This corner piece ends an ultrasonic flow sensor: it turns the liquid 90° and holds a transducer dry, behind a wall that sound crosses. We need 4,000 a year.

Datum: middle of the sound path, Y along it, X towards the port.
- Y 32: tube, 15 × 6 mm. X 33, Y 50: tube, 9.53 × 6.35 mm. Both joints permanent, without seals.
- On the Y axis: 10 × 1 mm disc, face at Y 55.5, under 29 N; backing with 2.2 mm pegs at Z ±7.2, tips at Y 54; M22 × 1 retainer standing at Y 56; M24 × 1.5 cap with a 24 × 2 mm O-ring on its 24 mm shank; rim at Y 84.5.
- End plate: 30.2 mm socket, four 4.2 mm notches from Y 80 to 82.3, 37 mm across.
- M12 gland at X 19, Y 70.
- M4 bracket screws.

Liquid: acids including HF, 0.5 MPa, 60 °C.

Hot acid and permanent joints without seals point to PFA, welded to both tubes. At 4,000 a year I mould it and machine only the seats and threads.

Each butt weld uses up 0.4 mm of this part. Moulded to Y 32 and X 33 with plain bores, it would be 0.4 mm short at each weld, and the melt would stand as a bead in the bore. So the ends reach Y 31.6 and X 33.4, and the core pins form 60° countersinks in their bores, 9.5 mm wide at the first and 8.2 mm at the second, for the melt to fill. I ask the tubes' designers for the same at each end that is welded here: 0.4 mm more length, and a countersink of the same width.

The window is 2 mm thick, from Y 53.5 to the disc. Over a 5.6 mm bore, 0.5 MPa stresses it to 0.75 × 0.5 × 1.4² = 0.74 MPa; the rest of the thickness slows HF permeation. The port's bore passes 0.65 mm from it, so little liquid stagnates.

A 10 mm neck keeps the moulding from becoming a lump. Four 4 mm ribs tie plate to cup and end at Y 82 in the end plate's notches; the two along Z also back the blind peg holes.

The disc seat is milled 10.6 mm wide and 0.5 mm deep. The seal bore is 27 mm, which leaves 1.5 mm for the 2 mm cord: 25% squeeze. Two bosses, 20 mm apart, are tapped M4 at both ends, so either side can take the bracket.

CAD program (CadQuery, mm):

```python
"""Head. The moulding with the seats of disc and cap milled and its holes tapped."""

from math import radians, tan
import cadquery as cq

DRAFT, BREAK = 0.75, 0.5  # degrees on mouldings; broken edges
SLOPE, PIN_SLOPE = tan(radians(DRAFT)), 0.01  # walls; core pins
PITCH, FINE_PITCH = 1.5, 1  # cap and gland; retainer
TUBE_D, BORE = 15, 6
PORT_D, PORT_BORE, PORT_Y = 9.53, 6.35, 50  # 3/8 x 1/4 inch PFA tube
STUB_D, STUB_X, WELD_X = 11.5, 21, 33
WELD_Y, UPSET, TUBE_RELIEF, PORT_RELIEF = 32, 0.4, 9.5, 8.2  # a weld uses up the upset; its melt fills a 60 degree relief
PLATE_W, PLATE_H, PLATE_T, PLATE_R, PLATE_Y = 37, 35, 4, 4, 41.5
RIB_T, RIB_END = 4, 82
NECK_D, WEB_Y = 10, (47.8, 53.4)
CORING_L, CORING_W, CORING_X, CORING_Z = 5.6, 2.2, 5.3, 5.9
BOSS_D, BOSS_L, BOSS_Z = 8, 40, 10
MOUNT_THREAD, MOUNT_CORE, MOUNT_PIN, MOUNT_DEPTH = 4, 3.3, 3.2, 10  # M4 at both ends of each boss, thread
MOUNTS = [(side, z) for side in (1, -1) for z in (BOSS_Z, -BOSS_Z)]
FOOT_D, FOOT_Y, CUP_D, STEP_Y = 27, 53, 30, 61
WINDOW_Y, SEAT_Y, FLOOR_Y, LEDGE_Y, RIM_Y = 53.5, 55.5, 56, 63, 84.5
CUP_BORE, SEAT_D = 22.7, 10.6
GLAND_X, GLAND_Y, GLAND_BOSS_D, GLAND_THREAD = 19, 70, 17.5, 12  # M12 x 1.5, EN 60423, thread
CAP_THREAD = 24
CAP_TAPPED = 13
SEAL_BORE = 27
SEAL_Y = 81
LEAD_IN = 0.8
DISC_T = 1
PEG_D = 2.2
PEG_R = 7.2
PEG_HOLE_DEPTH = 3.5
RETAINER_D = 22
RETAINER_H = 12.5
RUN_OUT = 1.6
RETAINER_CORE = RETAINER_D - FINE_PITCH
WET_ROOM = [(0, WELD_Y), (BORE / 2, WELD_Y), (BORE / 2 - 0.2, WINDOW_Y), (0, WINDOW_Y)]
CUP_ROOM = [(0, FLOOR_Y), (RETAINER_CORE / 2 - 0.1, FLOOR_Y), (RETAINER_CORE / 2, LEDGE_Y - 0.4),
            (CUP_BORE / 2 - 0.18, LEDGE_Y), (CUP_BORE / 2, SEAL_Y + 0.3), (SEAL_BORE / 2 - 0.5, SEAL_Y + 0.3),
            (SEAL_BORE / 2 - 0.4, RIM_Y), (0, RIM_Y)]


def turned(points):
    """Revolves an outline of (radius, place along the axis) about the y axis."""
    return cq.Workplane("XY").polyline(points).close().revolve(360, (0, 0, 0), (0, 1, 0))


def drafted_wall(y0, y1, height, x, both=False):
    """A wall of the head that rises from the parting plane to x."""
    wall = cq.Workplane("YZ").center((y0 + y1) / 2, 0).rect(y1 - y0, height).extrude(x, taper=DRAFT)
    return wall.union(wall.mirror("YZ")) if both else wall


def cup_core():
    """The dry room, with two holes in its floor for the backing's pegs, and two slots that core out the web."""
    core = turned(CUP_ROOM)
    for z in (PEG_R, -PEG_R):
        core = core.union(cq.Workplane(obj=cq.Solid.makeCone(
            PEG_D / 2 + 0.1, PEG_D / 2, PEG_HOLE_DEPTH, cq.Vector(0, FLOOR_Y, z), cq.Vector(0, -1, 0))))
    slots = (
        cq.Workplane("XZ", origin=(0, FLOOR_Y, 0))
        .pushPoints([(CORING_X, CORING_Z), (CORING_X, -CORING_Z)])
        .slot2D(CORING_L, CORING_W)
        .extrude(PEG_HOLE_DEPTH, taper=DRAFT)
    )
    return core.union(slots)


def cone(r1, r2, length, start, side=1):
    """A cone along x from its start, towards the given side."""
    return cq.Workplane(obj=cq.Solid.makeCone(r1, r2, length, cq.Vector(*start), cq.Vector(side, 0, 0)))


def head_moulding():
    """A corner of the flow path with its transducer cup, parted at x = 0; the origin is the middle of the measuring tube."""
    face, gland_core = PLATE_Y - PLATE_T / 2, (GLAND_THREAD - PITCH) / 2
    tube_end, port_end = WELD_Y - UPSET, WELD_X + UPSET  # before welding
    head = drafted_wall(face, face + PLATE_T, PLATE_H, PLATE_W / 2, both=True)
    head = head.edges("|Y and (>X or <X)").fillet(PLATE_R)
    # weld stub, neck and cup; the seam to the measuring tube is flush
    head = head.union(turned([
        (0, tube_end), (TUBE_D / 2, tube_end), (TUBE_D / 2, face - BREAK), (TUBE_D / 2 + 2 * BREAK, face + BREAK),
        (NECK_D / 2, PLATE_Y), (NECK_D / 2, FOOT_Y), (FOOT_D / 2, FOOT_Y + 0.2), (FOOT_D / 2, STEP_Y),
        (CUP_D / 2, STEP_Y + 0.2), (CUP_D / 2, RIM_Y), (0, RIM_Y)]))
    # ribs above and below, at the back, and on the port's side
    head = head.union(drafted_wall(PLATE_Y, RIB_END, PLATE_H, RIB_T / 2, both=True))
    head = head.union(drafted_wall(PLATE_Y, RIB_END, RIB_T, PLATE_H / 2, both=True))
    # cored mounting bosses, on a web that fills the cusps between them, the port and the cup
    head = head.union(drafted_wall(*WEB_Y, 2 * BOSS_Z, BOSS_L / 2))
    for side, z in MOUNTS:
        head = head.union(cone(BOSS_D / 2 + SLOPE * BOSS_L / 2, BOSS_D / 2, BOSS_L / 2, (0, PORT_Y, z), side))
    for side, z in MOUNTS:
        head = head.cut(cone(MOUNT_PIN / 2 - PIN_SLOPE * BOSS_L / 2, MOUNT_PIN / 2, BOSS_L / 2, (0, PORT_Y, z), side))
    # gland boss and port stub
    gland, port = (0, GLAND_Y, 0), (0, PORT_Y, 0)
    head = head.union(cone(GLAND_BOSS_D / 2 + SLOPE * GLAND_X, GLAND_BOSS_D / 2, GLAND_X, gland))
    head = head.cut(cone(gland_core - SLOPE * GLAND_X, gland_core, GLAND_X, gland))
    head = head.union(cone(STUB_D / 2 + SLOPE * STUB_X, STUB_D / 2, STUB_X, port))
    head = head.union(cone(STUB_D / 2, PORT_D / 2, WELD_X - STUB_X, (STUB_X, PORT_Y, 0)))
    head = head.union(cq.Workplane("YZ", origin=(WELD_X, PORT_Y, 0)).circle(PORT_D / 2).extrude(UPSET))
    head = head.cut(cone(PORT_BORE / 2 - PIN_SLOPE * WELD_X, PORT_BORE / 2, WELD_X, port))
    # reliefs for the melt in the bores of both weld ends
    head = head.cut(cone(PORT_RELIEF / 2, 0, PORT_RELIEF / 2 / tan(radians(30)), (port_end, PORT_Y, 0), -1))
    head = head.cut(turned([
        (0, tube_end), (TUBE_RELIEF / 2, tube_end), (0, tube_end + TUBE_RELIEF / 2 / tan(radians(30)))]))
    # the wet bore and the dry room, with the window between them
    return head.cut(turned(WET_ROOM)).cut(cup_core())


head = (
    head_moulding()
    .cut(cq.Workplane("ZX", origin=(0, SEAT_Y, 0)).circle(SEAT_D / 2).extrude(DISC_T))
    .cut(cq.Workplane("ZX", origin=(0, FLOOR_Y + RUN_OUT, 0)).circle(RETAINER_D / 2).extrude(RETAINER_H))
)
rim = cq.Workplane("ZX", origin=(0, RIM_Y, 0))
head = (
    head.copyWorkplane(rim)
    .pushPoints([(0, 0)])
    .cskHole(SEAL_BORE, SEAL_BORE + 2 * LEAD_IN * tan(radians(30)), 60, RIM_Y - SEAL_Y)
)
head = head.copyWorkplane(rim).pushPoints([(0, 0)]).hole(CAP_THREAD, CAP_TAPPED)
head = head.cut(cq.Workplane("YZ", origin=(0, GLAND_Y, 0)).circle(GLAND_THREAD / 2).extrude(GLAND_X))
for side in (1, -1):
    boss_end = cq.Plane(origin=(side * BOSS_L / 2, PORT_Y, 0), xDir=(0, 1, 0), normal=(side, 0, 0))
    head = (
        head.copyWorkplane(cq.Workplane(boss_end))
        .pushPoints([(0, BOSS_Z), (0, -BOSS_Z)])
        .cboreHole(MOUNT_CORE, MOUNT_THREAD, MOUNT_DEPTH, BOSS_L / 2)
    )

result = head
```
